This plate carries two loudspeakers and a light behind a desk cube's front wall, without passing vibration to it. Datum in mm: x from the centreline, y up from the table, z forward from the plate's front face.
- Bought grommets for 8 mm holes in a 2 mm wall: (±32.5, 21.5) and (±32.5, 106).
- Drivers, 32 across, cone 26, rim 2 thick, from behind at (±32.5, 58.5), each on 1.5 foam.
- Foam rings, bore 32, outside 38, to be pressed in front of them at z 3.2.
- Rear chambers, 38.8 wide, y 30 to 95; 2.2 tapping screws 11 either side of each driver's axis, y 26.5 and 98.5; 1.5 foam squeezed to 1.
- Light board, rear face z 2.5: screw (0, 90.3), 2 mm pin hole (0, 105.3), rear plug (0, 81.3).
- Room: x ±53.8, y 13.6 to 113.7; roof ribs 6.7 wide at x ±14.5 reach down to y 107.7. Keep 1.5 clear.
- 3,000 a year.

The grommets set the wall at 2 mm, and the many bosses suit a moulding. PC-ABS in a plain two-part mould does it, since every feature draws forward or back.

The plate is 104 mm wide and runs from 15.3 to 111.7 mm high, which keeps it at least 1.6 mm off the walls. Two notches in its top edge clear the roof's ribs by about 2 mm.

In front of each driver a short horn rises 3.2 mm and presses the foam ring. Its inner lip, 1.6 mm thick, is the driver's seat. The driver drops into a 32.6 mm pocket from behind.

Collars 1 mm high round the chamber screws stop the chambers there, so the foam is squeezed to two thirds and no further. Low ribs place the chambers sideways and from below. One boss and one stepped pin hold the light board level, and a window lets its plug in from the rear.

CAD program (build123d, mm):

```python
"""Baffle. Its front face lies at z = 0, and y is the height above the table."""

import math
from build123d import *

EDGE, GAP = 114.3, 3
FRONT = -EDGE / 2
TOP = GAP + EDGE
SPEAKER_X = 32.5
SPEAKER_Z = 58.5
OPENING_D = 32
RECESS = 4.5
SPEAKERS = (-SPEAKER_X, SPEAKER_X)
LIGHT_Z = TOP - 18
MIC_Y = FRONT + 28
MESH_WIRE = 0.5
MESH_CRIMP = 0.22  # a wire's rise at each crossing
GRILLE_T = MESH_WIRE + 2 * MESH_CRIMP
GRILLE_D = 38
MOUNTS = [(x, z) for z in (21.5, 106) for x in SPEAKERS]  # of the speaker unit
WALL = 2
ROOT_R = 0.5
PLAY = 0.3
DRAFT = 1
FINE_DRAFT = 0.5
BOSS_D = 4.6
PILOT = 1.75
SQUEEZE = 0.68  # what is left of a foam gasket's thickness
GASKET_T = 1.5
GRILLE_GASKET_T = 2
BAFFLE_Y, BAFFLE_W, BAFFLE_BOTTOM, BAFFLE_TOP = FRONT + 10, 104, 15.3, 111.7
DRIVER_D = 32
CONE_D = 26
CUP_W = 38.8
CUP_BOTTOM = 30
CUP_TOP = 95
CUP_R = 6
CUP_WALL = 1.6
CUP_H = CUP_TOP - CUP_BOTTOM
CUP_MID = (CUP_TOP + CUP_BOTTOM) / 2 - SPEAKER_Z
EAR_OUT = 3.5
CUP_EARS = [(x, CUP_MID + side * (CUP_H / 2 + EAR_OUT)) for x in (-11, 11) for side in (-1, 1)]
FENCE = 1.4  # ribs that place the cups
CUP_STUB, LIGHT_STUB = 2.4, 1.6  # bosses on the far side of the baffle
GROMMET_WAIST = 8
FLOAT = 2  # air between the speaker unit and the shell
LIGHT_STANDOFF = 2.5
LIGHT_SCREW_AT, LIGHT_PIN_AT, LIGHT_SOCKET_AT, LIGHT_PIN_D = -9, 6, -18, 2  # from the LED
BOOT_H = 4.8
SEAL_H = 2.2
SEAL_FOLD = 1
MIC_SEAT_Z = TOP - 2.5
BOOT_Z = MIC_SEAT_Z + SEAL_FOLD - SEAL_H - BOOT_H
TRAY_AT = 12
TRAY_RIB_X = 14.5
TRAY_RIB_W = 5.6
TRAY_RIB_STOCK = 0.5
TRAY_SCREWS = [(side * TRAY_RIB_X, MIC_Y + TRAY_AT) for side in (-1, 1)]
UP = (Align.CENTER, Align.CENTER, Align.MIN)
DOWN = (Align.CENTER, Align.CENTER, Align.MAX)


def slope(degrees):
    return math.tan(math.radians(degrees))


def under(z=0):
    """A plane at z that looks down and keeps y."""
    return Plane((0, 0, z), x_dir=(-1, 0, 0), z_dir=(0, 0, -1))


def boss(tip_d, height, draft=DRAFT, mode=Mode.ADD):
    """A drafted boss on each current place."""
    Cone(tip_d / 2 + height * slope(draft), tip_d / 2, height, align=UP, mode=mode)


def cored_hole(mouth_d, depth, draft=DRAFT):
    """A drafted hole down from each current place."""
    Cone(mouth_d / 2 - depth * slope(draft), mouth_d / 2, depth, align=DOWN, mode=Mode.SUBTRACT)


def roots(part, floor):
    """The edges where walls, ribs and bosses rise from a plane."""
    def height(face):
        return floor.to_local_coords(face.center()).Z

    rising = {edge for face in part.faces() if height(face) > 0.01 for edge in face.edges()}
    return [edge for face in part.faces().filter_by(floor) if abs(height(face)) < 0.01 for edge in face.edges() if edge in rising]


horn = BAFFLE_Y - FRONT - RECESS - GRILLE_T - SQUEEZE * GRILLE_GASKET_T
speakers = [(x, SPEAKER_Z) for x in SPEAKERS]
ears = [(x + dx, SPEAKER_Z + dy) for x in SPEAKERS for dx, dy in CUP_EARS]
back, collar = under(-WALL), SQUEEZE * GASKET_T
with BuildPart() as baffle:
    with BuildSketch(under()):
        with Locations((0, BAFFLE_BOTTOM)):
            RectangleRounded(BAFFLE_W, BAFFLE_TOP - BAFFLE_BOTTOM, 5, align=(Align.CENTER, Align.MIN))
        with Locations([(x, BOOT_Z - 2 * TRAY_RIB_STOCK - FLOAT) for x, _ in TRAY_SCREWS]):  # room for the roof's ribs
            RectangleRounded(TRAY_RIB_W + 1 + 2 * FLOAT, 20, FLOAT, align=(Align.CENTER, Align.MIN), mode=Mode.SUBTRACT)
    extrude(amount=WALL, taper=DRAFT)

    # A horn in front of each driver's seat presses the grille's gasket
    with Locations(speakers):
        boss(GRILLE_D - 1.2, horn)
        with Locations((0, 0, horn)):
            cored_hole(OPENING_D + 1.6, horn - CUP_WALL)
        with Locations((0, 0, CUP_WALL)):
            cored_hole(CONE_D + 2.4, CUP_WALL, 28)
    with Locations(back), Locations(speakers):
        cored_hole(DRIVER_D + 2 * PLAY, WALL)

    # Fences and bosses for the cups; the collars limit the squeeze of the gaskets
    with BuildSketch(back):
        with Locations([(math.copysign(SPEAKER_X - CUP_W / 2 - PLAY - FENCE / 2, x), SPEAKER_Z + CUP_MID) for x in SPEAKERS]):
            SlotOverall(CUP_H - 2 * CUP_R, FENCE, rotation=90)
        with Locations([(x, CUP_BOTTOM - PLAY - FENCE / 2) for x in SPEAKERS]):
            SlotOverall(12, FENCE)
    extrude(amount=3, taper=DRAFT)
    with Locations(ears):
        boss(BOSS_D, CUP_STUB)
    with Locations(back), Locations(ears):
        boss(BOSS_D, collar)
    with Locations(back.offset(collar)), Locations(ears):
        cored_hole(PILOT + 0.05, CUP_STUB + WALL + collar, FINE_DRAFT)
    with Locations(back), Locations(MOUNTS):
        cored_hole(GROMMET_WAIST, WALL)

    # Boss, pin and window for the light board
    with Locations((0, LIGHT_Z + LIGHT_SCREW_AT)):
        boss(BOSS_D, LIGHT_STANDOFF)
        with Locations(back):
            boss(BOSS_D, LIGHT_STUB)
        with Locations((0, 0, LIGHT_STANDOFF)):
            cored_hole(PILOT + 0.05, LIGHT_STANDOFF + WALL + LIGHT_STUB, FINE_DRAFT)
    with Locations((0, LIGHT_Z + LIGHT_PIN_AT)):
        boss(LIGHT_PIN_D + 1.2, LIGHT_STANDOFF)
        boss(LIGHT_PIN_D - 0.3, LIGHT_STANDOFF + 1.6)
    with BuildSketch(back):
        with Locations((0, LIGHT_Z + LIGHT_SOCKET_AT)):
            RectangleRounded(9, 8, 1)
    extrude(amount=-WALL, taper=DRAFT, mode=Mode.SUBTRACT)
    fillet(roots(baffle.part, back), ROOT_R)

result = baffle.part
```
